Six toothed cores carry the flux of a stepper motor's rotor to the stator; we need 300,000 a year. Full step 1.8°, two phases.

Each core is pressed on a non-magnetic shaft, 12.518 mm js5, and has a ring magnet on one face: 31.5 mm outside, 2 mm thick. The rotor has three such magnets. Cores and magnets together must fit in 62 mm between the end caps. The stator round them has a 34 mm H5 bore and teeth 0.69 mm wide at 7.2° pitch. With the rotor centred, the air gap must lie between 0.05 and 0.10 mm, and low inertia matters.

A core passes on up to 0.43 N·m, in alternating flux of about 1 kHz at top speed. Our dies cannot hold webs under 1.5 sheet thicknesses.

At 1 kHz solid steel would waste power in eddy currents, so each core is a stack of 0.35 mm M270-35A sheets, stamped and interlocked. Twenty-five coated sheets make 9 mm. Six cores and three magnets then take 60 mm; one more sheet in each core would overfill the 62 mm.

Fifty teeth match the stator's pitch, and a quarter pitch is the 1.8° step. Round-bottomed grooves 0.9 mm deep leave tips 0.70 mm wide, close to the stator's teeth and above the dies' 0.53 mm. The groove bottoms lie on a 32.06 mm circle, just outside the magnet.

The bore is honed to 12.5 mm JS5. Even the loosest fit, 0.010 mm, presses at about 68 MPa and holds many times 0.43 N·m, so no key is needed.

The outside is 33.86 mm h5 for a centred gap of 0.070 to 0.081 mm. The teeth are ground to that size after pressing, all cores together, so that errors of bore and fit do not reach the gap.

The model, in CadQuery:

```python
"""Rotor core."""

from math import cos, radians, sin, tan
import cadquery as cq

NOTCH_FLARE = 12
BORE_D, AIR_GAP = 34, 0.07
ROTOR_TEETH = 50
GROOVE_R, GROOVE_DEPTH = 0.65, 0.9  # leaves teeth a third of the pitch wide, on stator and rotor
ROTOR_D = BORE_D - 2 * AIR_GAP
CORE_L = 9
CORE_BORE = 12.5


def notch(radius, length):
    """A flared notch, open toward +X, whose round bottom touches the origin."""
    flare = radians(NOTCH_FLARE)
    apex = radius - radius / sin(flare)
    spread = (length - apex) * tan(flare)
    x, y = radius * (1 - sin(flare)), radius * cos(flare)
    return (
        cq.Workplane("XY")
        .moveTo(length, -spread)
        .lineTo(length, spread)
        .lineTo(x, y)
        .threePointArc((0, 0), (x, -y))
        .close()
    )


bore_stock = 0
tip_stock = 0

groove = notch(GROOVE_R, 2 * GROOVE_DEPTH).extrude(CORE_L).val()
grooves = (
    cq.Workplane("XY")
    .polarArray(ROTOR_D / 2 - GROOVE_DEPTH, 0, 360, ROTOR_TEETH)
    .eachpoint(lambda loc: groove.moved(loc))
)

core = (
    cq.Workplane("XY")
    .circle(ROTOR_D / 2 + tip_stock)
    .circle(CORE_BORE / 2 - bore_stock)
    .extrude(CORE_L)
    .cut(grooves)
)

result = core
```
